A rotary cutter's blades hang on this shaft, driven by a pinion at its upper end. Stations run down from the input axis.

Neighbours:
- Input shaft: 25 mm radius at station 0.
- Pinion: 58 to 102 mm, 38 splines of module 1.25 and 25°, with a 50.8 mm ground bore in its last 10 mm. An 8 mm washer and a 19 mm high M24 × 1.5 castle nut with a 5 mm pin clamp it.
- Taper bearing cones: 50.8 mm bore, 22.2 mm wide, back faces at 103 and 189.5 mm, with a spacer between them and a 1 mm shim on each side of the upper one.
- Seal: 60 mm lip, 196 to 204 mm.
- Blade hub: 2 in, 15-tooth tapered spline, 240 to 300 mm. A 1-14 UNS nut, 34 mm high, holds it with a 6.3 mm pin.

Loads: 814 N·m, and 20 kN sideways at 297 mm. Both cones must be press fits. Quantity: 4,000 a year.

The blade strike decides the diameter: 20 kN × 117.5 mm = 2.35 kN·m at the lower bearing, or 182 MPa on 50.8 mm. Torsion at the pinion spline's 44 mm run-out is only 49 MPa. I use 42CrMo4, induction hardened between the threads, which stay soft and tough.

A 60 mm collar serves twice: its inner face stops the clamped stack, and its ground outside runs in the seal. The cone seats are 50.84 mm, but the shaft between them and under the pinion is 50.78 mm. The lower cone is therefore pressed only over the two seats, and the pinion slides on.

The blade spline's grooves run out toward the housing, so their floors wedge the hub tight. A ball mill cuts them and leaves 1.5 mm root fillets. Two crossed pin holes let the pinion nut lock every 30°. The upper end stops at 29 mm, 4 mm short of the input shaft.

The model, in CadQuery:

```python
"""Output shaft, drawn with its blade end up: z is the station, from the input axis."""

import cadquery as cq
import math

CONE_TIGHT = 0.04
SLIDE_PLAY = 0.02
SLIP = 0.4
LEAD_IN = 1
SHIM_T = 1
UNDERCUT, UNDERCUT_L = 0.3, 3  # grinding relief
DRILL_POINT = math.tan(math.radians(31))
OUT_BORE, OUT_CONE_W = 50.8, 22.2  # 368/362
OUT_LAND_D = 60
PINION_WASHER_T = 8  # DIN 6340
PINION_FRONT_S, PINION_BACK_S = 58, 102
PILOT_L = 6
TAKE_UP = 1  # the pinion overhangs its spline's end, so that it is clamped
SPLINE_TEETH, SPLINE_MODULE, SPLINE_ANGLE = 38, 1.25, 25
SPLINE_ROOT_D, SPLINE_TIP_D, SPLINE_THICKNESS = 44.4, 50, 1.9
COVE_R = 15
CENTRE_D, CENTRE_PILOT_D, CENTRE_DEPTH = 10, 4, 10
UPPER_CONE_S, LOWER_CONE_S = PINION_BACK_S + SHIM_T, 189.5
OUT_SPACER_S = UPPER_CONE_S + OUT_CONE_W + SHIM_T
COLLAR_S = 209
SPLINE_FROM_S, SPLINE_TO_S, OUT_END_S = PINION_FRONT_S + TAKE_UP, 84, 29
PINION_THREAD_D = 24
PINION_RELIEF_D = 21.7
PINION_RELIEF_L = 4.5
PINION_NUT_S = PINION_FRONT_S - PINION_WASHER_T
PINION_NUT_H = 19
PINION_SLOT_DEPTH = 8
PINION_COTTER_D = 5
PINION_COTTER_S = PINION_NUT_S - PINION_NUT_H + PINION_SLOT_DEPTH / 2
TAPER_D, TAPER_TEETH, TAPER_FROM_S, TAPER_END_S = 50.8, 15, 235, 297  # the blade carrier's 2 in spline; its root tapers
TAPER_DEPTH, TAPER_GROOVE_W, TAPER_FLANK = 3.2, 7.5, 25
TAPER_FILLET = 1.5
BLADE_THREAD_D = 25.4
BLADE_RELIEF_D, BLADE_RELIEF_L, OUT_TIP_S = 22.8, 10, 347
BLADE_COTTER_D, BLADE_COTTER_S = 6.3, 331  # pins the nut on a hub that stands up to 3.8 past the spline
COTTER_HOLES = [(PINION_COTTER_D, PINION_COTTER_S, "YZ"), (PINION_COTTER_D, PINION_COTTER_S, "XZ"),
                (BLADE_COTTER_D, BLADE_COTTER_S, "XZ")]


def section(*corners):
    """Half section for a revolve, from corners (radius, height) or (radius, height, fillet)."""
    points = [corner[:2] for corner in corners]
    sketch = cq.Sketch().polygon(points + points[:1])
    for r, z, radius in (corner for corner in corners if len(corner) == 3):
        sketch = sketch.vertices(cq.selectors.NearestToPointSelector((r, z, 0))).fillet(radius).reset()
    return sketch


def centre_hole():
    """A 60 degree centre below z = 0."""
    r = CENTRE_PILOT_D / 2
    return (
        cq.Workplane("XZ")
        .polyline([(0, 0), (0, -CENTRE_DEPTH), (r, r * DRILL_POINT - CENTRE_DEPTH),
                   (r, (r - CENTRE_D / 2) / math.tan(math.radians(30))), (CENTRE_D / 2, 0)])
        .close()
        .revolve(360, (0, 0, 0), (0, 1, 0))
    )


def spline_groove(start, end):
    """One groove of the pinion's spline."""
    pitch_d, angle = SPLINE_TEETH * SPLINE_MODULE, math.radians(SPLINE_ANGLE)
    flank = []
    for d in (SPLINE_ROOT_D, pitch_d, SPLINE_TIP_D + SLIP):
        a = math.acos(pitch_d * math.cos(angle) / d)
        tooth = SPLINE_THICKNESS / pitch_d + math.tan(angle) - angle - math.tan(a) + a
        half = math.pi / SPLINE_TEETH - tooth
        flank.append((d / 2 * math.cos(half), d / 2 * math.sin(half)))
    foot, middle, tip = flank
    mirrored_foot, mirrored_middle, mirrored_tip = [(x, -y) for x, y in flank]
    return (
        cq.Workplane("XY", origin=(0, 0, start - 1))
        .moveTo(*mirrored_foot)
        .threePointArc(mirrored_middle, mirrored_tip)
        .threePointArc(((SPLINE_TIP_D + SLIP) / 2, 0), tip)
        .threePointArc(middle, foot)
        .threePointArc((SPLINE_ROOT_D / 2, 0), mirrored_foot)
        .close()
        .extrude(end - start + 2)
    )


def undercut(r, shoulder, way):
    """Corners of the grinding relief where a seat meets its shoulder."""
    return [(r - UNDERCUT, shoulder + way * (UNDERCUT_L - 1)), (r - UNDERCUT, shoulder, 0.5)]


def cove(end, land_r, land):
    """Corners of the hollow that the hob runs out in, from a spline's end up to the pilot's land."""
    r = (SPLINE_ROOT_D - SLIP) / 2
    return [(r, end), (r, (end + land) / 2, COVE_R), (land_r, land)]


def output_shaft_outline():
    """Corners of the inner and of the outer end, each from its end face inward."""
    thread, relief, spline = PINION_THREAD_D / 2, PINION_RELIEF_D / 2, SPLINE_TIP_D / 2
    slide, seat, land = (d / 2 for d in (OUT_BORE - SLIDE_PLAY, OUT_BORE + CONE_TIGHT, OUT_LAND_D))
    taper, neck, tip = TAPER_D / 2, BLADE_RELIEF_D / 2, BLADE_THREAD_D / 2
    thread_end, step, neck_end = SPLINE_FROM_S - PINION_RELIEF_L, LOWER_CONE_S - OUT_CONE_W, TAPER_END_S + BLADE_RELIEF_L
    inner = [(thread - 1.5, OUT_END_S), (thread, OUT_END_S + 1.5), (thread, thread_end), (relief, thread_end + 1.5),
             (relief, SPLINE_FROM_S, 0.8), (spline - LEAD_IN, SPLINE_FROM_S), (spline, SPLINE_FROM_S + 0.5),
             (spline, SPLINE_TO_S - 3), *cove(SPLINE_TO_S, slide, PINION_BACK_S - PILOT_L),
             (slide, UPPER_CONE_S), (seat, UPPER_CONE_S + LEAD_IN), (seat, OUT_SPACER_S), (slide, OUT_SPACER_S + LEAD_IN),
             (slide, step - LEAD_IN), (seat, step), (seat, LOWER_CONE_S - UNDERCUT_L),
             *undercut(seat, LOWER_CONE_S, -1), (land, LOWER_CONE_S)]
    outer = [(tip - 1.5, OUT_TIP_S), (tip, OUT_TIP_S - 1.5), (tip, neck_end), (neck, neck_end - 3), (neck, TAPER_END_S, 2),
             (taper - 0.8, TAPER_END_S), (taper, TAPER_END_S - 0.8), (taper, COLLAR_S, 2), (land - 1.5, COLLAR_S),
             (land, COLLAR_S - 3)]
    return inner, outer


def taper_groove():
    """One groove of the blade spline: straight flanks, and a floor on the cone that the hub wedges on."""
    r, length = TAPER_D / 2, TAPER_END_S - TAPER_FROM_S
    spread = 4 * math.tan(math.radians(TAPER_FLANK))
    narrow, wide = TAPER_GROOVE_W / 2 - spread, TAPER_GROOVE_W / 2 + spread
    core = (
        cq.Workplane("YZ")
        .polyline([(0, TAPER_END_S), (0, TAPER_FROM_S - length),
                   (r + TAPER_DEPTH, TAPER_FROM_S - length), (r - TAPER_DEPTH, TAPER_END_S)])
        .close()
        .revolve(360, (0, 0, 0), (0, 1, 0))
    )
    return (
        cq.Workplane("XY", origin=(0, 0, TAPER_END_S))
        .polyline([(r - 4, -narrow), (r + 4, -wide), (r + 4, wide), (r - 4, narrow)])
        .close()
        .extrude(-length - 1)
        .cut(core)
        .faces("%CONE")
        .edges()
        .filter(lambda edge: edge.Length() > length / 2)
        .fillet(TAPER_FILLET)
    )


def around(tool, count, start_angle):
    """Copies of a tool, spaced evenly about the shaft's axis."""
    shape = tool.val()
    return cq.Workplane("XY").polarArray(0, start_angle, 360, count).eachpoint(lambda loc: shape.moved(loc))


inner, outer = output_shaft_outline()
shaft = (
    cq.Workplane("XZ")
    .placeSketch(section((0, OUT_END_S), *inner, *reversed(outer), (0, OUT_TIP_S)))
    .revolve(360, (0, 0, 0), (0, 1, 0))
    .cut(centre_hole().translate((0, 0, OUT_TIP_S)))
    .cut(centre_hole().rotate((0, 0, 0), (1, 0, 0), 180).translate((0, 0, OUT_END_S)))
)
for d, station, plane in COTTER_HOLES:
    shaft = shaft.cut(cq.Workplane(plane, origin=(0, 0, station)).circle(d / 2).extrude(OUT_LAND_D, both=True))
shaft = shaft.cut(around(spline_groove(SPLINE_FROM_S, SPLINE_TO_S), SPLINE_TEETH, 180 / SPLINE_TEETH))
shaft = shaft.cut(around(taper_groove(), TAPER_TEETH, 90))

result = shaft
```
